- Seals and grips a 1/8 in (3.175 mm) suction tube in a bottle cap's port, at whatever depth the user chooses.
- Heights are from the port's flat PTFE floor. The floor has a Ø3.5 hole in it; the port is drilled Ø5.5, and tapped 1/4-28 from 1.4 up to 8.2.
- A nut comes down from above. Its end face is flat from Ø4.35 outward. Inside, a cone of 23° half-angle narrows from Ø4.35 to Ø3.35. Its thread starts 0.5 above its end and needs at least 5 mm in the port.
- The nut presses with about 315 N. Overtightening mustn't keep wedging the nut open.
- The tube must slide through by hand while the nut is loose.
- Wetted by water, alcohols and acetonitrile.
- 40,000 a year.

ETFE resists these solvents and, unlike PTFE, can be injection moulded, which 40,000 small rings a year call for.

The part is a flat base with a short nose pointing at the nut. The base is 2.3 high, so the nut's end stays 0.9 above the end of the tapping and still has 5.4 mm of thread engaged. At Ø5.18 it drops into the Ø5.5 drilling and seals on the floor over 11.4 mm², at about 28 MPa.

The nose tapers from Ø4.3 to Ø3.9 in 0.9 mm. At that depth the nut's cone measures Ø3.59, so the tip is closed by 0.3 mm on the diameter. The bore is only 0.03 over the tube, and nearly all of that closing grips it. Then the nut's face lands on the base and the wedging stops.

The nose is short, so that its tip wall, 0.27 mm at the very end, fills in the mould.

CAD program (CadQuery, mm):

```python
"""Ferrule."""

import cadquery as cq

TUBE = 25.4 / 8
FERRULE_D, FERRULE_BASE, FERRULE_PLAY = 5.18, 2.3, 0.03  # a snug slip on its tube
CONE_D, CONE_TIP, CONE_L = 4.3, 3.9, 0.9  # the ferrule's nose

bore, top = TUBE + FERRULE_PLAY, FERRULE_BASE + CONE_L

ferrule = (
    cq.Workplane("XZ")
    .polyline([
        (bore / 2, 0),
        (FERRULE_D / 2, 0),
        (FERRULE_D / 2, FERRULE_BASE),
        (CONE_D / 2, FERRULE_BASE),
        (CONE_TIP / 2, top),
        ((bore + 0.15) / 2, top),
        (bore / 2, top - 0.15),
    ])
    .close()
    .revolve(360, (0, 0, 0), (0, 1, 0))
)

result = ferrule
```
